A patient lying in bed holds a small wired control with a stop key and two more keys. This is its lower half, the side that lies in the palm. It gets dropped, squeezed and wiped with disinfectant.

Datum: centre of the joint plane with the upper half, x toward the cord.
- Upper half: outline 110 x 46 with 14 mm corners.
- Circuit board, 94 x 30 x 1.6, lies with its underside on the joint plane, and needs support there under thumb pressure. Solder points stand out 2 mm below it.
- Two tapping screws, 2.9 x 9.5, at x -41 and x 35, y 0, go up through the board into the upper half. Their heads must not touch the hand.
- Cord: leaves at the +x end on the joint plane. Its moulded sleeve has a neck 6.4 across and 2.3 long between two collars.
- Depth below the joint: 12 at most.
- 1,000 a year.

What matters is a smooth shell that survives drops, so it is a thin ABS tray, moulded with all its features along one direction of pull.

The tray is 9 mm deep with 2 mm walls, which leaves 7 mm under the board for the solder points. Its lower edge is rounded to 5 mm for the palm.

Two pillars, 10 mm across, rise from the floor exactly to the joint plane. They carry the board, and the screws clamp board and both halves in one go. Each pillar is hollow from below: a 6.4 mm well takes the screw's head to within 2 mm of the board, far from the skin. That leaves 9.5 - 2 - 1.6 = 5.9 mm of screw for the upper half.

The cord's opening is half a circle, 6.4 mm across, in the rim. The sleeve's neck is laid in before closing, and its collars hold on both sides of the 2 mm wall, so a tug doesn't reach the solder joints.

A flat rim wouldn't overlap the upper half at all. Between the screws, 76 mm apart, a squeeze or a drop could push the two walls out of line and let disinfectant in to the board. So a lip, 0.9 mm thick at its foot and 1.5 mm high, stands along the inner edge of the rim. It props the upper half's walls from inside; they are taller than the tray's, and give first.

The lip is left out over 9 mm at the cord. Carried on round the opening, it would close in to 5.7 mm above the 6.4 mm neck, and couldn't be moulded along the pull. The sleeve's outer collar covers the joint there.

The designer of the upper half is asked for a rebate 1 mm wide and 1.7 mm deep to take the lip, left out over 8 mm at the cord. That gives the lip 0.1 mm of play at its side and 0.2 mm above, and leaves 1 mm of the upper wall outside it.

CAD program (CadQuery, mm):

```python
"""Hand control bottom. z = 0 is its underside; the joint plane is z = 9."""

import math
import cadquery as cq

DRAFT = 1.5
HAND_SIZE = (110, 46, 23)
HAND_SEAM = 9
HAND_WALL = 2
HAND_R = 14
HAND_SCREWS = (-41, 35)
HAND_LIP = (0.9, 1.5, 9)  # thickness at the foot, height, and the gap at the cord


def post(x, y, z, height, d, draft=1):
    """A boss or core pin: d across at z, narrowing upward or downward."""
    top = d / 2 - abs(height) * math.tan(math.radians(draft))
    return cq.Workplane(
        obj=cq.Solid.makeCone(d / 2, top, abs(height), cq.Vector(x, y, z), cq.Vector(0, 0, height))
    )


def hand_plan(inset=0):
    return (
        cq.Sketch()
        .rect(HAND_SIZE[0] - 2 * inset, HAND_SIZE[1] - 2 * inset)
        .vertices()
        .fillet(HAND_R - inset)
    )


def pad(plan, seam, height, radius):
    """A drafted body hanging from the seam, with a flat end, its edge rounded."""
    return (
        cq.Workplane("XY")
        .placeSketch(plan)
        .extrude(height, taper=DRAFT)
        .faces(">Z")
        .edges()
        .fillet(radius)
        .mirror("XY")
        .translate((0, 0, seam))
    )


def hand_lip():
    """Along the rim's inner edge, for the upper half's rebate; left out where the cord's sleeve is laid in."""
    thick, high, gap = HAND_LIP
    return (
        cq.Workplane("XY", origin=(0, 0, HAND_SEAM))
        .placeSketch(hand_plan(HAND_WALL - thick))
        .extrude(high, taper=DRAFT)
        .cut(post(HAND_SIZE[0] / 2 - HAND_WALL, 0, HAND_SEAM + high, -high, gap))
    )


# The hollow runs up through the lip, so the tray's inner wall carries on there
high = HAND_LIP[1]
hollow = pad(
    hand_plan(HAND_WALL - high * math.tan(math.radians(DRAFT))),
    HAND_SEAM + high,
    HAND_SEAM + high - HAND_WALL,
    3,
)
result = pad(hand_plan(), HAND_SEAM, HAND_SEAM, 5).union(hand_lip()).cut(hollow)

# Screw bosses
for x in HAND_SCREWS:
    result = result.union(post(x, 0, 1, HAND_SEAM - 1, 10))

# Cord opening
result = result.cut(
    cq.Workplane("YZ", origin=(HAND_SIZE[0] / 2 - 5, 0, HAND_SEAM)).circle(3.2).extrude(9)
)

# Screw holes, sunk from the underside
for x in HAND_SCREWS:
    result = result.cut(post(x, 0, -1, HAND_SEAM - 1, 6.4)).cut(post(x, 0, HAND_SEAM - 3, 3.5, 3.3))
```
